Between a mower engine's crankshaft and its flat blade carrier sits a boss that drives the carrier and keeps it square. Heights are from the carrier's upper face. The shaft, 25 across, ends at 4, and its 6.35 key starts at 7, with its top 15.35 from the axis. A belt pulley must rest on the boss at 32. A guard plate at 22 has a 50 hole round the shaft. The carrier is 8 thick, with two 8.2 holes at radius 30 for drive pins; a washer's pilot, 24.9 across, comes up 3 into the boss. One bolt clamps the stack. Torque peaks at 15 N m; the speed is 3,200 rpm. 400 a year.

Running true matters more than strength here, so flange face and bore are turned in one chucking, from C45. The bore is 25 mm right through. It fits the shaft, and its last 4 mm take the washer's pilot, which centres the carrier.

The flange is 80 across and 8 thick. It gives the carrier a broad seat and surrounds the drive pins, which press into 7.98 mm holes. At radius 30 each pin passes only 250 N from the 15 N m; the rest of its strength is for stones.

Above the flange the hub is 44 mm, leaving 3 mm all round in the guard's hole, and it ends at 32 under the pulley. The keyway runs the whole length, so the boss slides on from below.

The part in FreeCAD (millimetres):

```python
"""Blade boss. Origin on the face that the carrier bears on."""

import FreeCAD as App
import Part
from FreeCAD import Vector

CRANK_D = 25
CRANK_KEY = 6.35
CRANK_KEY_TOP = 15.6
BLADE_BOSS_D = 44
BLADE_BOSS_L = 32
BOSS_FLANGE_D = 80
BOSS_FLANGE_T = 8
DOWEL_R = 30
PRESS_HOLE = 7.98


def rims(shape, *places):
    """The round edges at these (diameter, z)."""
    return [edge for edge in shape.Edges if isinstance(edge.Curve, Part.Circle) for d, z in places if abs(2 * edge.Curve.Radius - d) < 0.001 and abs(edge.Curve.Center.z - z) < 0.001]


def keyway(width, top, length):
    return Part.makeBox(top, width, length, Vector(0, -width / 2, 0))


boss = Part.makeCylinder(BLADE_BOSS_D / 2, BLADE_BOSS_L)
boss = boss.fuse(Part.makeCylinder(BOSS_FLANGE_D / 2, BOSS_FLANGE_T)).removeSplitter()
boss = boss.cut(Part.makeCylinder(CRANK_D / 2, BLADE_BOSS_L))
boss = boss.makeChamfer(0.5, rims(boss, (BLADE_BOSS_D, BLADE_BOSS_L), (CRANK_D, BLADE_BOSS_L), (CRANK_D, 0), (BOSS_FLANGE_D, 0), (BOSS_FLANGE_D, BOSS_FLANGE_T)))
boss = boss.cut(keyway(CRANK_KEY, CRANK_KEY_TOP, BLADE_BOSS_L))
for x in (DOWEL_R, -DOWEL_R):
    boss = boss.cut(Part.makeCylinder(PRESS_HOLE / 2, BOSS_FLANGE_T, Vector(x, 0, 0)))

result = boss
Part.show(result)
```
